The only button on a household robot has a translucent body, 21.4 mm wide, lit from below. We want a cap on it that feels like metal, hides the lamps and leaves just a ring of light round itself.

The body has a round, flat-bottomed recess for the cap, 19.15 mm wide and 0.3 mm deep. Fingers press it several times a week with a few newtons, and now and then a foot with 50 N; the body underneath supports it all over. Expect skin grease and household cleaners. We need 100,000 a year, and it should cost next to nothing.

Metal gives the cold touch, and even thin sheet blocks light. Since the body supports the cap all over, strength doesn't matter, and a plain disc will do.

I blank it from 0.5 mm aluminium 5052-H32 sheet in one press stroke, which suits 100,000 a year at the lowest cost. Tumbling takes off the burr that a finger would feel, and anodising protects the face from grease and cleaners.

At 19 mm it drops into the 19.15 mm recess and centres itself, so the ring of light looks even. It stands 0.2 mm proud of the body, which lets a finger find it. Adhesive on the flat back holds it.

The model, in build123d:

```python
"""Button cap."""

from build123d import *

DRAFT = 1.0
BUTTON_D = 19
CAP_T = 0.5


def disc(d):
    with BuildSketch() as s:
        Circle(d / 2)
    return s.sketch


def drafted(sketch, z0, z1, at=((0, 0),), draft=DRAFT):
    """The sketch extruded from z0 to z1, up or down, narrowing on its way; one at each place (x, y) or (x, y, turn)."""
    face = sketch.face()
    face, way = face if face.normal_at().Z > 0 else -face, (0, 0, abs(z1 - z0))
    solid = Solid.extrude_taper(face, way, draft) if draft else Solid.extrude(face, way)
    solid = solid if (z1 > z0) == (solid.center().Z > 0) else solid.mirror(Plane.XY)
    return [Location((x, y, z0), (0, 0, sum(turn))) * solid for x, y, *turn in at]


def stand(sketch, z0, z1, at=((0, 0),), draft=DRAFT):
    add(drafted(sketch, z0, z1, at, draft))


with BuildPart() as p:
    stand(disc(BUTTON_D), 0, CAP_T, draft=0)

result = p.part
```
